- Close the roof and the inner side of a scanner slot at the rear of a driverless truck, so that the battery bay is screened from the opening.
- Datum: the scanner's vertical axis, at the top of the slot's floor.
- Scanner head: 35 mm in radius, 43 mm high.
- Battery: its face is 43 mm ahead of the axis, and it is lifted straight up past this piece.
- Outer wall: stainless, inner radius 798 mm, 43 mm behind the axis, with corners of radius 93 mm centred 102 mm ahead and 265 mm to each side.
- The wall's opening ends 48 mm above the floor. A rim tube starts at 63 mm. The roof must meet the wall between them.
- Welded into a stainless shell, 200 a year.

Only 8 mm lies between the scanner's head and the battery, so the bulkhead must be thin and straight. Roof and bulkhead are one sheet of 2 mm 304, laser-cut and bent once, with an inside radius of 2 mm. That saves a long weld between them, which could warp both.

The bulkhead stands 38 to 40 mm ahead of the axis, which leaves 3 mm to the head and 3 mm to the battery. It reaches 52 mm down to the floor. The roof's underside is therefore 9 mm above the head and 4 mm above the opening's edge, out of the scanner's view and below the rim.

The roof follows the inside of the wall, so it can be welded along its edge. The bulkhead is cut square at 662 mm, which leaves 2 to 4 mm to the curved corners.

The part in FreeCAD (millimetres):

```python
"""Rear deck. The roof of the rear slot, with the bulkhead bent down from it.

x runs from the truck's middle to its rear, and z = 0 is the roof's underside. The brief's datum lies at (425, 0, -52).
"""

import math
import FreeCAD as App
import Part
from FreeCAD import Vector

LENGTH = 940
WIDTH = 720
END_R, CORNER_R = 800, 95
LAND = 2.5  # straight between two rolled radii
SKIN = 2
SLOT_Z = (172, 220)
DECK_Z = 224
BULKHEAD_X = 385


def cos(angle):
    return math.cos(math.radians(angle))


def sin(angle):
    return math.sin(math.radians(angle))


def polar(r, angle, centre=(0, 0)):
    return centre[0] + r * cos(angle), centre[1] + r * sin(angle)


END_ANGLE = math.degrees(math.asin((WIDTH / 2 - CORNER_R) / math.hypot(END_R - CORNER_R, LAND)) - math.atan2(LAND, END_R - CORNER_R))
CORNER_X = LENGTH / 2 - END_R + (END_R - CORNER_R) * cos(END_ANGLE) - LAND * sin(END_ANGLE)
CORNER_Y = WIDTH / 2 - CORNER_R

BEND_X = BULKHEAD_X + 2 * SKIN  # where the bend runs into the flat roof
BEND_ANGLE = math.degrees(math.acos((BEND_X - CORNER_X) / (CORNER_R - SKIN)))
BULKHEAD_HALF = CORNER_Y + math.sqrt((CORNER_R - SKIN) ** 2 - (BEND_X - CORNER_X) ** 2)


def plan():
    """The roof's outline, one skin inside the shell's outer face, from the bend to the rear."""
    x, y = polar(END_R - SKIN, END_ANGLE, (LENGTH / 2 - END_R, 0))
    angles = (END_ANGLE, (END_ANGLE + BEND_ANGLE) / 2, BEND_ANGLE)
    corner = [polar(CORNER_R - SKIN, angle, (CORNER_X, CORNER_Y)) for angle in angles]
    right = [Vector(px, -py, 0) for px, py in reversed(corner)]
    left = [Vector(px, py, 0) for px, py in corner]
    bow = [Vector(x, -y, 0), Vector(LENGTH / 2 - SKIN, 0, 0), Vector(x, y, 0)]
    return Part.Face(Part.Wire([
        Part.Arc(*right).toShape(),
        Part.LineSegment(right[2], bow[0]).toShape(),
        Part.Arc(*bow).toShape(),
        Part.LineSegment(bow[2], left[0]).toShape(),
        Part.Arc(*left).toShape(),
        Part.LineSegment(left[2], right[0]).toShape(),
    ]))


def bulkhead_section():
    """The section of the bulkhead and its bend, with the inside radius SKIN."""
    def at(x, z):
        return Vector(x, -BULKHEAD_HALF, z)

    centre = (BEND_X, -SKIN)
    bottom = SLOT_Z[0] - DECK_Z
    outer = [at(*polar(2 * SKIN, angle, centre)) for angle in (90, 135, 180)]
    inner = [at(*polar(SKIN, angle, centre)) for angle in (180, 135, 90)]
    foot = [at(BULKHEAD_X, bottom), at(BULKHEAD_X + SKIN, bottom)]
    return Part.Face(Part.Wire([
        Part.Arc(*outer).toShape(),
        Part.LineSegment(outer[2], foot[0]).toShape(),
        Part.LineSegment(foot[0], foot[1]).toShape(),
        Part.LineSegment(foot[1], inner[0]).toShape(),
        Part.Arc(*inner).toShape(),
        Part.LineSegment(inner[2], outer[0]).toShape(),
    ]))


bulkhead = bulkhead_section().extrude(Vector(0, 2 * BULKHEAD_HALF, 0))
roof = plan().extrude(Vector(0, 0, SKIN))

result = bulkhead.fuse(roof).removeSplitter()
Part.show(result)
```
